This plate closes the rover's body and carries its drill tower. Two a year. Datum: body centre on the pivot line; x across, y rearward, in mm.

- Frame rails below: M5 at x ±75, ±235; y −75, 195, 412.5. Side rails, without screws: x ±298.5 to ±323.5.
- Drill opening: x ±138, y −30 to 142; chain slot x 36 to 78, to y 160.
- M8: tower uprights (±165, 50), eye bolts (±235, −40), axle (0, 195).
- M6 through: lugs (±262; 338, 386), strut feet (±288; −97, −53), brace shoes (±209; 352, 387). The same 6.6 mm hole takes the antenna socket's 6.35 mm thread (280, −10).
- M5, no nut possible: instruments, x −100 to 100, y 280 to 380, every 50; column guides (±88, ±120; 154); trough (26, 57; 237).
- Driver box at (242, 126): three M3 on a 70 circle, 3.5 mm tapping screws from below at ±50 along y, cable hole 24 at (275, 104).

Body sides are at ±325, its rear at 426.5; the hood ends at y −110. Each upright presses down with 608 N.

Two things set the thickness: the uprights' load and the threads that have no nut.

An upright stands between rails at y = −75 and 195. If the strip between the drill opening and the side rail, 160 mm wide, carries it alone, the moment is 608 × 125 × 145 / 270 = 41 N m. In 5 mm plate, less the 9 mm hole, that gives 65 MPa. The strip would sag about 2 mm; the tower's braces and struts relieve it. At 3 mm the stress would be 180 MPa, and an M5 thread would have fewer than four turns. With 5 mm it has six.

The material is 6061-T6, stronger than the usual bending grades, and nothing here is bent. The outline, 649 × 538.5 mm, reaches 2 mm under the hood's edge and stays 0.5 mm inside the body's sides.

Laser cutting gives the outline, the opening with 4 mm corners and the larger holes. The M5 and M3 holes are then drilled and tapped.

CAD program (CadQuery, mm):

```python
"""Deck."""

import math
import cadquery as cq

CLEAR = {3: 3.4, 4: 4.5, 5: 5.5, 6: 6.6, 8: 9, 10: 11}  # ISO 273 medium
SKIN = 1.5
STANDOFF_PCD = 70
EYE_BALL = 14
EYE_SPACER = 3
EYE_OFF = EYE_SPACER + EYE_BALL / 2
BAR_Y = 195
TUBE = 25
BODY_X = 325
BODY_FRONT = -385
BODY_REAR = 425
CROSS_Y = (BODY_FRONT + TUBE / 2, -75, BAR_Y, BODY_REAR - TUBE / 2)
CROSS_FACE_HOLES = (-235, -75, 75, 235)
DECK_T = 5
DECK_SCREWS = [(x, y) for y in CROSS_Y[1:] for x in CROSS_FACE_HOLES]
BAY_X = 138
BAY_FRONT = -30
BAY_REAR = 142
BAY_R = 4
BAY_NOTCH = (36, 78, 160)  # x from and to, rear edge: for the auger's energy chain
DECK_GRID = [(x, y) for x in range(-100, 101, 50) for y in range(280, 381, 50)]  # M5 for other payloads
ANTENNA_AT = (280, -10)
HOOD_REAR = -110
PROFILE = 40
UPRIGHT_X = 165
UPRIGHT_Y = 50
UPRIGHT_OUT = UPRIGHT_X + PROFILE / 2
SHOE_Y = 372
SHOE_HOLES = (-20, 15)
SHOE_HOLE_OUT = 24
STRUT_LOW = (308, CROSS_Y[1], 645)
STRUT_FOOT, STRUT_FOOT_SCREWS = (56, 35, 20), (-22, 22)
STRUT_FOOT_X = STRUT_LOW[0] - EYE_OFF - STRUT_FOOT[2] / 2
LUG_X = 252
LUG_Y = 372
LUG_T = 20
LUG_SCREWS = (-34, 14)
LIFTING_EYES = [(235, -40), (-235, -40)]
DRIVER_BOX_AT, DRIVER_BOX_SCREWS, DRIVER_BOX_CABLE, DECK_CABLE_HOLE = (242, 126), (-50, 50), (33, -22), 24
CHAINS = {"auger": (57, 800, 1250, 620), "feed": (26, 1170, 1369, 360)}  # x, heights of the fixed and the moving end, length
TROUGH_SCREW_Y = 237
COLUMN_X = 104
COLUMN_Y = 116
COLUMNS = [(-COLUMN_X, COLUMN_Y), (COLUMN_X, COLUMN_Y)]
GUIDE_SCREWS = [(-16, 38), (16, 38)]


def ring(diameter, count, start=0, centre=(0, 0)):
    """Points on a bolt circle."""
    turns = [math.radians(start + 360 * k / count) for k in range(count)]
    return [(centre[0] + diameter / 2 * math.cos(a), centre[1] + diameter / 2 * math.sin(a)) for a in turns]


def plate(left, right, front, rear, corner):
    """A rectangle as thick as the deck, with its corners rounded."""
    return (
        cq.Workplane("XY")
        .center((left + right) / 2, (front + rear) / 2)
        .rect(right - left, rear - front)
        .extrude(DECK_T)
        .edges("|Z")
        .fillet(corner)
    )


def shifted(points, by):
    return [(x + by[0], y + by[1]) for x, y in points]


def bay():
    near, far, notch = BAY_NOTCH
    return plate(-BAY_X, BAY_X, BAY_FRONT, BAY_REAR, BAY_R).union(plate(near, far, 0, notch, BAY_R))


STRUT_BOLTS = [(s * STRUT_FOOT_X, STRUT_LOW[1] + y) for s in (1, -1) for y in STRUT_FOOT_SCREWS]
SHOE_BOLTS = [(s * (UPRIGHT_OUT + SHOE_HOLE_OUT), SHOE_Y + y) for s in (1, -1) for y in SHOE_HOLES]
DECK_M3 = ring(STANDOFF_PCD, 3, 0, DRIVER_BOX_AT)
LUG_HOLES = [(s * (LUG_X + LUG_T / 2), LUG_Y + y) for s in (1, -1) for y in LUG_SCREWS]
UPRIGHTS = [(UPRIGHT_X, UPRIGHT_Y), (-UPRIGHT_X, UPRIGHT_Y)]
GUIDE_HOLES = [hole for column in COLUMNS for hole in shifted(GUIDE_SCREWS, column)]
TROUGH_SCREWS = [(x, TROUGH_SCREW_Y) for x, *_ in CHAINS.values()]

front, rear = HOOD_REAR - 2, BODY_REAR + SKIN
deck = plate(-BODY_X + 0.5, BODY_X - 0.5, front, rear, 2).cut(bay())
for points, diameter in (
    (DECK_SCREWS, CLEAR[5]),
    (UPRIGHTS + LIFTING_EYES + [(0, BAR_Y)], CLEAR[8]),
    (LUG_HOLES + STRUT_BOLTS + SHOE_BOLTS + [ANTENNA_AT], CLEAR[6]),
    (DECK_GRID + GUIDE_HOLES + TROUGH_SCREWS, 5),
    (DECK_M3, 3),
    (shifted([(0, y) for y in DRIVER_BOX_SCREWS], DRIVER_BOX_AT), CLEAR[4]),
    (shifted([DRIVER_BOX_CABLE], DRIVER_BOX_AT), DECK_CABLE_HOLE),
):
    deck = deck.faces(">Z").workplane(origin=(0, 0, DECK_T)).pushPoints(points).hole(diameter)

result = deck
```
